Above each steered wheel of a 20 t cart, the 12 mm deck needs support from beneath, though the wheel rises close to it. From the centreline and the floor: the deck's underside is at 638 mm, a channel's back stands at 500, and the main beam's outer wall at 1188. The tyre reaches out to 1040 and up to 538 when the axle rocks fully; inboard of 720, wheel and axle stay below 510. One foot of the load, 49 kN on 200 x 200 mm, can stand anywhere above. At two of the six places, a rubber buffer's seat, its top at 525 and spanning 500 to 650, pushes up with as much as 50 kN. A 33.7 mm cable pipe passes at (560, 590), and battery gas drifting under the deck must not collect between supports. That makes 240 a year.

The tyre leaves 100 mm under the deck, and I use 90 of it, which keeps 10 mm clear at full rock.

Across the 688 mm span a foot gives 49 kN x (688/4 - 200/8) = 7.2 kN m. A 20 mm thick rib, with 200 mm of deck acting as its flange, then sees about 140 MPa. S235 carries that, and laser-cut plate is the simplest way to the outline.

Inboard of the tyre there is more room, so the rib drops to 525 mm between 500 and 650. This heel lands on the buffer's seat and takes its thrust straight into the deck. All six ribs have it, so there is one shape to cut and none to mix up.

Five 30 mm holes just under the deck let gas out of the bays, near the neutral axis where they cost little strength. A 35 mm hole passes the pipe. The upper corners are cut off by 20 mm to clear the seams.

The part in build123d (millimetres):

```python
"""Deck rib. From the stringer to the outer web, clear of the rocking wheel; the middle one's heel backs the buffer seat."""

from build123d import *

HEIGHT = 650
DECK_T = 12
UNDER = HEIGHT - DECK_T
BEAM_OUT = 1200
WEB_T = 12
SNIPE = 20  # corners of ribs clear the seams
CONDUIT_HOLE = 35
CONDUIT_Y = 560
CONDUIT_Z = 590
WHEEL_D = 500
AXLE_Z = WHEEL_D / 2
HEAVY_T = 20
STRINGER_Y = 500
DECK_RIB_H = 90
HEEL_RUN = 70
HEAD_TOP = 75
THRUST_H = 27
EYE_T = 48
AXLE_TOP = AXLE_Z + HEAD_TOP + THRUST_H + EYE_T
BUFFER_H = 100
BUFFER_SQUEEZE = 5
BUFFER_TOP = AXLE_TOP + BUFFER_H - BUFFER_SQUEEZE
BUFFER_SEAT_L = 150
BUFFER_SEAT_T = 30
RIB_VENT, RIB_VENTS = 30, [(y, UNDER - 30) for y in (680, 780, 880, 980, 1080)]  # the gas passes under the deck ribs; these empty the bays between them


def holes(d, points):
    """Round holes in the current sketch."""
    with Locations(*points):
        Circle(d / 2, mode=Mode.SUBTRACT)


outer, low, heel_y, heel_z = BEAM_OUT - WEB_T, UNDER - DECK_RIB_H, STRINGER_Y + BUFFER_SEAT_L, BUFFER_TOP + BUFFER_SEAT_T
with BuildPart() as rib:
    with BuildSketch() as outline:
        Polygon((STRINGER_Y, heel_z), (heel_y, heel_z), (heel_y + HEEL_RUN, low), (outer, low), (outer, UNDER), (STRINGER_Y, UNDER), align=None)
        chamfer(outline.vertices().group_by(Axis.Y)[-1], SNIPE)
        holes(CONDUIT_HOLE, [(CONDUIT_Y, CONDUIT_Z)])
        holes(RIB_VENT, RIB_VENTS)
    extrude(amount=HEAVY_T)

result = rib.part
```
